Two camera pods, one on each side of a robot's head, must tilt as one so that their pictures stay aligned. This part joins them. Distances are from its middle; 100 a year.

- Gear hub in the middle: 25 mm bore, from -9 to +19 mm, with an M4 set screw at +15.5 mm.
- Bearings 20 x 37 x 9 mm, inner faces at ±58 mm; 20 mm lip seals run from 74.5 to 80.5 mm.
- Pods: inner faces at ±81 mm, walls 5.5 mm thick, each held by an M16 x 1 nut 8 mm high. They must not turn on the part.
- Leads from the head go to the pods through the part: 3.5 mm to the plus side, 3.5 and 2.5 mm to the minus side. They enter between hub and bearing on the minus side.
- A 6 mm stop pin stands out at +53 mm.
- Each pod weighs about 1.5 kg, centred at 122 mm, and may be knocked with 100 N. The hub slips at 10 N m.
- Rain reaches the gaps between seals and pods.

I turn it in one piece, since a joint anywhere between the pods could let one picture drift from the other. The seals run on it and rain reaches it just outside them, so it is stainless; 303 cuts cleanly.

It steps down from the middle: 25 mm for the hub, 20 mm for bearings and seals, then M16 x 1 threads with two flats 13.5 mm apart that key the pods. The step at 58 mm locates each bearing.

A 9 mm bore takes the leads, at most 6 mm side by side, with room to feed them. They enter through a slot 8 x 30 mm, centred at -32 mm.

The weakest place is the thread's undercut, 14.6 mm in diameter and cut by the flats. A knock at the pod's outer face, 82 mm away, plus the pod's weight gives 100 x 0.082 + 15 x 0.041 = 8.8 N m there, or about 35 MPa; the hub's 10 N m adds some 20 MPa of shear.

A flat 1 mm deep takes the set screw, so its burr can't jam the hub. The stop pin gets a 6 mm hole through one wall only, at +53 mm.

CAD program (build123d, mm):

```python
"""Tilt shaft. Hollow for the pods' leads; each end has two flats and a thread M16 x 1."""

from math import radians, tan
from build123d import *

X, Y, Z = Vector(1, 0, 0), Vector(0, 1, 0), Vector(0, 0, 1)
SIDES = (1, -1)  # left, right
CUT = Mode.SUBTRACT
K5 = 0.006
TILT_BEARING = (20, 37, 9)
TILT_SHOULDER = 58
SHAFT_FLAT, SHAFT_SLOT = 6.75, (8, 30, -32)
STOP_PIN = (6, 28)
STOP_X = 53
POD_X = 122
POD_W = 82
SLIP_BORE = 25
SLIP_SCREW_Z = 15.5


def at(point, way=Z, across=None):
    """A place whose z points along way."""
    way = Vector(way).normalized()
    return Plane(point, x_dir=across or (Y if abs(way.X) > 0.9 else X - way * way.X), z_dir=way).location


def way_of(place):
    return Plane(place).z_dir


def outline(points, plane=Plane.XY):
    """A sketch through corners (u, v). A third number chamfers that corner, or rounds it if negative."""
    area = sum(a[0] * b[1] - a[1] * b[0] for a, b in zip(points, points[1:] + points[:1]))
    with BuildSketch(plane) as sketch:
        Polygon(*[p[:2] for p in points[:: 1 if area > 0 else -1]], align=None)
        for u, v, size in (p for p in points if len(p) > 2):
            corner = sketch.vertices().sort_by_distance((u, v, 0))[0]
            chamfer(corner, size) if size > 0 else fillet(corner, -size)
    return sketch.sketch


def spin(profile, place=Location(), mode=Mode.ADD):
    """Revolves a profile (radius, height) about the z of a place."""
    revolve(outline(profile, Plane(place * Plane.XZ.location)), Axis(place.position, way_of(place)), mode=mode)


def pad(width, length, height, place=Location(), r=0, mode=Mode.ADD):
    """A rectangle with round corners, raised from a place (sunk, if the height is negative)."""
    with BuildSketch(Plane(place)) as sketch:
        if 2 * r == min(width, length):
            SlotOverall(max(width, length), 2 * r, rotation=90 * (length > width))
        else:
            RectangleRounded(width, length, r) if r else Rectangle(width, length)
    extrude(sketch.sketch, height, dir=way_of(place), mode=mode)


def boss(d, z0, z1, places=(Location(),), mode=Mode.ADD):
    with Locations(*[place * Pos(0, 0, (z0 + z1) / 2) for place in places]):
        Cylinder(d / 2, abs(z1 - z0), mode=mode)


def drill(d, places, depth, under=0):
    """Holes along -z of each place, from under to under + depth."""
    boss(d, 1 - under, -under - depth, places, CUT)


STOP_FINGER = at((0, SLIP_BORE / 2, STOP_X), Y)

seat, r, pod = SLIP_BORE / 2 - 0.01, (TILT_BEARING[0] + K5) / 2, POD_X - POD_W / 2
half = [(seat, TILT_SHOULDER, 0.5), (r, TILT_SHOULDER), (r, pod, 0.5), (7.3, pod), (7.3, pod + 2), (8, pod + 2), (8, pod + 15, 0.7), (5, pod + 15), (4.5, pod + 15 - 0.5 / tan(radians(30)))]
with BuildPart() as shaft:
    spin(half + [(p[0], -p[1], *p[2:]) for p in half[::-1]])
    for s in SIDES:
        for t in SIDES:
            pad(20, 15, 3, at((0, t * SHAFT_FLAT, s * (pod + 7.5)), Y * t), mode=CUT)
    pad(20, 9, 3, at((0, SLIP_BORE / 2 - 1, SLIP_SCREW_Z), Y), mode=CUT)
    drill(STOP_PIN[0], [STOP_FINGER], SLIP_BORE / 2)
    pad(*SHAFT_SLOT[:2], -10, at((0, SLIP_BORE / 2, SHAFT_SLOT[2]), Y), SHAFT_SLOT[0] / 2, CUT)

result = shaft.part
```
